- Lets a standard aerator be screwed to the end of a thin brass spout tube.
- Datum: the top edge of the aerator's shell, z = 0, upward toward the tube.
- Shell: 3/4-27 UNS female thread, outside Ø22 at the top edge.
- Aerator washer: Ø17.8 with a 13 mm hole, 2 mm thick when free. Its upper face must be held at z = -5.7 with the shell screwed home, where it is 1.6 mm thick.
- Spout tube: Ø17.46 outside; its end is reamed to Ø16, 9 mm deep. It is half-hard and must keep its temper.
- Waterway: 13 mm.
- Drinking water to 60 °C, 34.5 bar proof, which pushes the aerator off with about 860 N.
- In plain view at the end of the spout.
- One per faucet, 8,000 a year.

Everything here is round, so the adapter is turned from low-lead silicon brass C69300 and chromed together with the spout.

The lower end carries the 3/4-27 male thread and a flat face round the 13 mm bore. That face squeezes the washer from 2 to 1.6 mm, or 20 %. A 1.5 mm relief of Ø17.55 ends the thread and still leaves 2.3 mm of wall.

A shoulder of Ø22 starts 0.3 mm above the shell, so the washer is tight before metal meets metal. From there a 2.5 mm flare narrows to the tube's 17.46 mm and hides the step.

The upper stub is Ø15.8 and 8 mm long, with a 0.1 mm gap all round for tin-silver solder, whose low heat spares the tube's temper. At proof the pressure pulls on it with 3.45 × 201 = 694 N. Over 397 mm² of joint that is 1.7 MPa.

CAD program (CadQuery, mm):

```python
"""Outlet adapter, along z from the lower end of the aerator's shell, 14.5 mm below the brief's datum."""

import cadquery as cq

INCH = 25.4
EDGE = 0.3
LEAD = 0.8
RELIEF = 1.5
WATERWAY = 13
SOLDER_GAP = 0.2
TUBE_D = 11 / 16 * INCH
TIP_BORE = 16
TIP_STUB_L = 8
SHELL_D = 22
SHELL_H = 14.5
FLARE_H = 2.5
AERATOR_THREAD = 3 / 4 * INCH
SHELL_STEP = 4.8
INSERT_RIM = 2.4
WASHER_FITTED = 1.6
WASHER_Z = SHELL_STEP + INSERT_RIM
ADAPTER_Z, FLARE_Z = WASHER_Z + WASHER_FITTED, SHELL_H + 0.3
TUBE_SEAT = FLARE_Z + FLARE_H

TIP_STUB_D, ADAPTER_TOP = TIP_BORE - SOLDER_GAP, TUBE_SEAT + TIP_STUB_L
ADAPTER_OUT = [(AERATOR_THREAD - 2 * LEAD, ADAPTER_Z), (AERATOR_THREAD, ADAPTER_Z + LEAD), (AERATOR_THREAD, FLARE_Z), (SHELL_D, FLARE_Z), (SHELL_D, FLARE_Z + EDGE),
               (TUBE_D, TUBE_SEAT), (TIP_STUB_D, TUBE_SEAT), (TIP_STUB_D, ADAPTER_TOP - EDGE), (TIP_STUB_D - 2 * EDGE, ADAPTER_TOP)]
ADAPTER_RELIEF = (AERATOR_THREAD - RELIEF, FLARE_Z - 1.5, 1.5)

relief_d, relief_z, relief_width = ADAPTER_RELIEF
groove = (
    cq.Workplane("XY", origin=(0, 0, relief_z))
    .circle(relief_d)
    .circle(relief_d / 2)
    .extrude(relief_width)
)

adapter = (
    cq.Workplane("XZ")
    .polyline([(0, ADAPTER_Z)] + [(d / 2, z) for d, z in ADAPTER_OUT] + [(0, ADAPTER_TOP)])
    .close()
    .revolve(360, (0, 0, 0), (0, 1, 0))
    .faces(">Z")
    .workplane(origin=(0, 0, ADAPTER_TOP))
    .hole(WATERWAY)
    .cut(groove)
)

result = adapter
```
